This piece joins a short plastic coolant hose to a lathe tool holder and lets the hose be aimed; one per holder, 2,000 a year. Origin at the swivel centre, forward positive.

What it meets:
- a steel socket, 15.1 across, with a 30 degree sealing cone behind the centre; the holder's face is at 5;
- a locking screw head, its edge 6.25 off the axis at 4.5;
- a hose adapter with an 8 mm bore, 17 deep;
- a worm clamp round the adapter, its 8 mm band centred 4.3 from the adapter's end, its round housing 4 in radius and 11.3 off the axis.

What it must do:
- swing 15 degrees with the clamp fitted, 10 toward the screw;
- pass 8 L/min at 1.5 bar, and throttle a 14 bar supply, since the hose bears only 3;
- keep the hose on under 20 N across its far end, 42 from the adapter's near end.

The clamp's housing is what limits the swing, so it sets the collar. With a collar ending at 9, the housing clears the holder's face by 13.3 cos 15° − 11.3 sin 15° − 4 − 5 = 0.9 mm. A collar ending at 8 would touch. At 10 across, the collar also swings 14 degrees toward the screw head.

Ahead of it an 8 mm stem fills the first 11 of the adapter's bore. Two barbs of 8.2 have their sharp edges toward the holder and under the band, so they resist pulling off. The 20 N at the hose's end bends the stem's root by 20 × 42 = 840 N mm, or 18 MPa.

A 4.1 bore gives about 10 L/min at 1.5 bar and takes most of the pressure before the hose. The rear is a 15 mm ball, which seals on the cone at any aim. All of it is round, so it is turned from brass bar.

The model, in build123d:

```python
"""Stem nozzle."""

from math import sqrt
from build123d import *

BREAK = 0.4
BALL_D = 15
NOSE_D = 10
ORIFICE_D = 4.1
COLLAR_L, STEM_D, STEM_L = 9, 8, 20  # the nose steps down to a stem for the hose adapter's bore
BARBS, BARB_D, BARB_L = (13, 16), 8.2, 1.5  # two barbs stand proud of the stem, under the band
ORIFICE_MOUTH = ORIFICE_D + 2 * BREAK
HEEL_D = ORIFICE_MOUTH + 2 * BREAK
HEEL, NOSE_ROOT = sqrt(BALL_D**2 - HEEL_D**2) / 2, sqrt(BALL_D**2 - NOSE_D**2) / 2
STEM_SIDE = [(NOSE_D / 2, NOSE_ROOT), (NOSE_D / 2, COLLAR_L), (STEM_D / 2, COLLAR_L),
             *[p for z in BARBS for p in ((STEM_D / 2, z), (BARB_D / 2, z), (STEM_D / 2, z + BARB_L))], (STEM_D / 2, STEM_L)]
side = STEM_SIDE

nose_l = side[-1][1]
with BuildPart() as part:
    with BuildSketch(Plane.XZ):
        with BuildLine():
            RadiusArc((HEEL_D / 2, -HEEL), side[0], -BALL_D / 2)
            Polyline(*side, (0, nose_l), (0, -HEEL), (HEEL_D / 2, -HEEL))
        make_face()
    revolve(axis=Axis.Z)
    chamfer(part.edges().group_by(Axis.Z)[-1], BREAK)
    with Locations(Plane.XY.offset(nose_l), Plane.YX.offset(HEEL)):
        CounterSinkHole(ORIFICE_D / 2, ORIFICE_MOUTH / 2, counter_sink_angle=90)

result = part.part
```
